The user opens and shuts a water bath's drain by a quarter turn of a knob at the front, which takes up to 0.3 N m, often with wet fingers, and must show its position at a glance. Measured from the outer face of the front wall, which is 1.5 mm thick and has a 29 mm hole, the valve's stem ends 7 mm inside and the valve's thread 16 mm inside; the stem is 6 mm in diameter with a flat that leaves 4.5 mm. Seen from the front, the flat faces right when the drain is open and up when it is shut. Five position marks stand around the hole at a radius of 20.5 mm, evenly spaced from the right (open) to the top (shut), and have to stay visible, the knob must turn without rubbing on the painted wall, and 1,000 are needed a year.

The stem's small flat decides the material. Over 6 mm of length and half its width, 2.6 mm, a torque of 300 N mm presses with about 3 x 300 / (6 x 2.6²) = 22 MPa at the edge. Glass-filled polyamide bears that, and it can be injection moulded in one piece.

The knob is a dish with a rib across it. The rib is 24.5 mm long and rises 10 mm from the dish's floor, yet stands only 6 mm out from the wall. Wet fingers grip its flanks, and its direction shows the valve's position.

The rim is 31 mm across. It hides the edge of the 29 mm hole, stays about 0.4 mm off the paint and leaves the marks in view.

The hub reaches 13 mm behind the wall's face, 3 mm short of the valve's thread. Its bore is 0.05 mm tighter than the stem. A 1.6 mm slit lets it open for fitting, and a spring ring around it keeps it closed. The dish has no index dimple. The rib fills the floor along its own axis, so a dimple could only lie to one side: at 54° round from that axis, it would point among the middle marks when the drain is open, and 54° past the last mark when it is shut. The rib alone points at the right mark, and its other end never meets one.

The model, in FreeCAD:

```python
"""Drain knob."""

import math

import FreeCAD as App
import Part
from FreeCAD import Vector

KNOB_D = 31


def turned(*profile):
    """A round piece from its (radius, z) outline."""
    points = [Vector(x, 0, z) for x, z in profile]
    face = Part.Face(Part.makePolygon(points + points[:1]))
    return face.revolve(Vector(0, 0, 0), Vector(0, 0, 1), 360)


def d_shaft(d, across, length):
    shaft = Part.makeCylinder(d / 2, length)
    flat = Part.makeBox(d, 2 * d, length, Vector(across - d / 2, -d, 0))
    return shaft.cut(flat)


def rectangle(length, width, x, z):
    a, b = length / 2, width / 2
    return Part.makePolygon([
        Vector(x - a, -b, z),
        Vector(x + a, -b, z),
        Vector(x + a, b, z),
        Vector(x - a, b, z),
        Vector(x - a, -b, z),
    ])


def rounded_rectangle(length, width, radius, z):
    a, b = length / 2, width / 2
    i, j = a - radius, b - radius  # corner centres
    up = Vector(0, 0, 1)
    return Part.Wire([
        Part.makeLine(Vector(-i, -b, z), Vector(i, -b, z)),
        Part.makeCircle(radius, Vector(i, -j, z), up, 270, 360),
        Part.makeLine(Vector(a, -j, z), Vector(a, j, z)),
        Part.makeCircle(radius, Vector(i, j, z), up, 0, 90),
        Part.makeLine(Vector(i, b, z), Vector(-i, b, z)),
        Part.makeCircle(radius, Vector(-i, j, z), up, 90, 180),
        Part.makeLine(Vector(-a, j, z), Vector(-a, -j, z)),
        Part.makeCircle(radius, Vector(-i, -j, z), up, 180, 270),
    ])


r = KNOB_D / 2
knob = turned((0, -4), (r - 5, -4), (r - 3.5, 3), (r - 0.8, 3), (r, 2), (r, 0.5), (r - 1.8, 0.5), (r - 3, -6), (5.18, -6), (5.1, -13), (0, -13))

# finger rib
inset = 10 * math.tan(math.radians(2))
rib = Part.makeLoft([
    rounded_rectangle(KNOB_D - 6.5, 4.4, 1, -4),
    rounded_rectangle(KNOB_D - 6.5 - 2 * inset, 4.4 - 2 * inset, 1 - inset, 6),
], True, True)
knob = knob.fuse(rib).removeSplitter()

knob = knob.cut(d_shaft(5.95, 4.45, 6).translated(Vector(0, 0, -13)))

# slit: a spring ring closes the hub on the stem
inset = 6 * math.tan(math.radians(1))
slit = Part.makeLoft([
    rectangle(1.6, 12, -0.5, -13),
    rectangle(1.6 - 2 * inset, 12 - 2 * inset, -0.5, -7),
], True, True)
knob = knob.cut(slit)

result = knob.removeSplitter()
Part.show(result)
```
